This is the end wall of a welded table box, and work is also fixed to it. Heights are measured down from the table's working face, widths from its long centreline.

- The top plate covers the wall's upper edge, with its underside at 15 mm. The long side walls have inner faces at ±735 mm and end at 200 mm.
- Inside, an 18 mm leg seat is welded at each lower corner, underside at 200 mm, and two 10 mm ribs at ±275 mm.
- Fixing points take 28 mm system fittings: every 100 mm from the centreline, with a second set halfway between. The lowest must be at least 130 mm down.
- Lock bolts have a 27.95 mm shank. They grip 29.1 to 31 mm, including a 15 mm fitting, and spread balls to 35 mm across on a 45° seat behind.
- A clamp puts 472 Nm into one fixing point.
- Welding current passes through; spatter lands on it.
- 400 a year.

The bolt's grip, less the 15 mm fitting, leaves 14.1 to 16 mm for this wall, so it is 15 mm plate. S355 welds readily to the box. The blank is laser cut with stock, welded in and stress relieved; only then is it faced and bored, so that weld shrinkage does not move the holes.

Between its neighbours it measures 1470 x 185 mm. It has 44 bores of 28 mm: rows of 15 at 50 and 150 mm below the working face, and 14 between them at 100 mm. The lowest row clears the leg seats: a spread ball reaches 17.6 mm from the bore's axis, which leaves about 14 mm.

Each bore has a 1 mm lead-in outside and a 2 mm chamfer inside as the ball seat. That leaves a 12 mm cylindrical land for the clamp's moment, which is short, so clamping at full force can mark it. The lower outer edge has a 2 mm chamfer. The wall is oiled, not painted, to keep it conductive.

The part in FreeCAD (millimetres):

```python
"""Short apron, the table's end wall.

The origin is on the centreline, 100 mm below the working face, on the wall's inner face; y points up and z outwards.
"""

import FreeCAD as App
import Part
from FreeCAD import Vector

BORE, PITCH, PLATE, SINK = 28, 100, 15, 1
BALL_SEAT = 2  # the chamfer behind each bore, on which a bolt's balls bear
WIDTH = 1500
APRON = 200
EDGE = 2
INNER_W = WIDTH - 2 * PLATE
DEPTH = APRON - PLATE


def grids(length, width):
    """Columns and rows of the square grid, and of the one that lies between its bores."""
    return [(length // PITCH - k, width // PITCH - k) for k in (0, 1)]


def bores(length, width):
    """The diagonal grid of bores, chamfered on both sides."""
    r = BORE / 2
    seat = Part.makeCone(r + BALL_SEAT, r, BALL_SEAT)
    shank = Part.makeCylinder(r, PLATE - SINK - BALL_SEAT, Vector(0, 0, BALL_SEAT))
    sink = Part.makeCone(r, r + SINK, SINK, Vector(0, 0, PLATE - SINK))
    bore = seat.multiFuse([shank, sink])
    return [
        bore.translated(Vector((i - (n - 1) / 2) * PITCH, (j - (m - 1) / 2) * PITCH, 0))
        for n, m in grids(length, width)
        for i in range(n)
        for j in range(m)
    ]


grid = bores(WIDTH, APRON)
p = Part.makeBox(INNER_W, DEPTH, PLATE, Vector(-INNER_W / 2, -APRON / 2, 0))
front = [
    e
    for e in p.Edges
    if abs(e.CenterOfMass.y + APRON / 2) < 0.001 and abs(e.CenterOfMass.z - PLATE) < 0.001
]
p = p.makeChamfer(EDGE, front)
p = p.cut(grid)

result = p
Part.show(result)
```
